A toy robot looks ahead with an infrared emitter and a receiver, one above the other on a board in its chest. This part fills the opening in front of them.

Datum: the board's front face, and the lower sensor's axis.

- The upper sensor is 7.3 mm above the lower.
- Opening: 6.3 mm below to 14.1 mm above the datum axis. Widths are 7.0 mm at the bottom, 16.8 mm at 3.2 below, 14.0 mm at 7.8 above and 5.8 mm at the top, with rounded corners.
- A flat seat surrounds the opening inside the chest, 2.1 mm ahead of the board and 1.6 mm wide.
- The chest's outer face is 8.9 mm ahead of the board at 2.7 below and 10.0 mm at 7.3 above, bowed across at 80 mm radius.
- No light may pass from emitter to receiver inside.
- A child must not be able to push or pull it out.
- 150,000 a year.

Board and seat stand 2.1 mm apart, which is enough to hold the part without a screw. A flange 2.0 mm thick reaches 1.1 mm beyond the opening's outline and is trapped between them.

It is moulded in black ABS, hollow from behind, with 1.4 mm sides and a 1.6 mm face. A wall 1.3 mm thick at the front crosses the hollow midway between the sensors. It runs back to 0.03 mm from the board, so hardly any light gets round it.

Each sensor looks out through a 3.2 mm hole that flares toward the front, which opens its view without widening the hole inside. The body has 0.15 mm of play all round in the opening, and its face follows the chest's curve, 0.9 mm proud. Everything draws fore and aft, so the mould needs no slides.

The part in CadQuery (millimetres):

```python
"""Sensor insert. x is forward and z up; the board's front face lies at x = 21.7, the lower sensor's axis at y = 0, z = 42.7."""

import math
import cadquery as cq

DRAFT = math.tan(math.radians(0.7))


def paired(half):
    """An outline from its right half, given upward."""
    return half + [(-p[0], *p[1:]) for p in half[::-1] if p[0]]


def rim(outline, x, by=0.0):
    """The outline of corners (y, z, radius) drawn at x, its corners rounded, moved inward by by."""
    corners = [cq.Vector(y, z, 0) for y, z, _ in outline]
    up = cq.Vector(0, 0, 1)
    sketch = cq.Workplane("YZ", origin=(x, 0, 0))
    for k, p in enumerate(corners):
        r = outline[k][2]
        m = (p - corners[k - 1]).normalized().cross(up)
        n = (corners[(k + 1) % len(corners)] - p).normalized().cross(up)
        centre = p - (m + n) * (r / (1 + m.dot(n)))
        start, end = centre + m * (r - by), centre + n * (r - by)
        middle = centre + (m + n).normalized() * (r - by)
        sketch = sketch.lineTo(start.x, start.y) if k else sketch.moveTo(start.x, start.y)
        sketch = sketch.threePointArc((middle.x, middle.y), (end.x, end.y))
    return sketch.close()


def slab(outline, root, tip, by=0.0):
    """A rib, pad or pocket that has the outline at its root and narrows by the draft to its tip."""
    wires = [rim(outline, root, by).val(), rim(outline, tip, by + DRAFT * abs(tip - root)).val()]
    return cq.Workplane(obj=cq.Solid.makeLoft(wires, True))


def crown(profile, radius, by=0.0):
    """What lies behind a face that follows the profile (x, z) and is bowed across by radius."""
    centre = max(x for x, _ in profile) - radius
    curve = cq.Edge.makeSpline([cq.Vector(x, 0, z) for x, z in profile])
    points = [curve.positionAt(k / 12) + curve.tangentAt(k / 12).cross(cq.Vector(0, by, 0)) for k in range(13)]
    points = [(2 * centre - p.x, p.z) for p in points]
    return (
        cq.Workplane("XZ")
        .moveTo(centre, points[0][1])
        .lineTo(*points[0])
        .spline(points[1:], includeCurrent=True)
        .lineTo(centre, points[-1][1])
        .close()
        .revolve(360, (centre, 0), (centre, 1))
    )


TONGUE_FACE, TONGUE_BOW = [(23.6, 10), (26.9, 24), (30.6, 40), (31.7, 50), (31, 63)], 80
INSERT = paired([(3.5, 36.4, 6), (8.4, 39.5, 3), (7, 50.5, 15), (2.9, 56.8, 3.6)])
PORTS = [(0, 50), (0, 42.7)]
CHEST_BOARD_X = 20.7
CHEST_BOARD_T = 1


def make_sensor_insert():
    back = CHEST_BOARD_X + CHEST_BOARD_T + 0.03
    body = slab(INSERT, 23, 34, 0.15).intersect(crown(TONGUE_FACE, TONGUE_BOW, -0.9))
    body = body.union(rim(INSERT, back, -1.1).extrude(23.75 - back))

    room = slab(INSERT, back - 0.5, 34, 1.5).intersect(crown(TONGUE_FACE, TONGUE_BOW, 0.7))
    middle = (PORTS[0][1] + PORTS[1][1]) / 2
    tip = back - 0.6
    thin = 0.7 - DRAFT * (34 - tip)
    # the baffle between emitter and receiver
    baffle = (
        cq.Workplane("XZ")
        .polyline([(tip, middle - thin), (34, middle - 0.7), (34, middle + 0.7), (tip, middle + thin)])
        .close()
        .extrude(10, both=True)
    )
    body = body.cut(room.cut(baffle))

    port = (
        cq.Workplane("XZ")
        .polyline([(28, 0), (28, 3.2 / 2), (31, 3.2 / 2), (33.5, 7 / 2), (33.5, 0)])
        .close()
        .revolve(360, (0, 0), (1, 0))
    )
    for y, z in PORTS:
        body = body.cut(port.translate((0, y, z)))
    return body


result = make_sensor_insert()
```
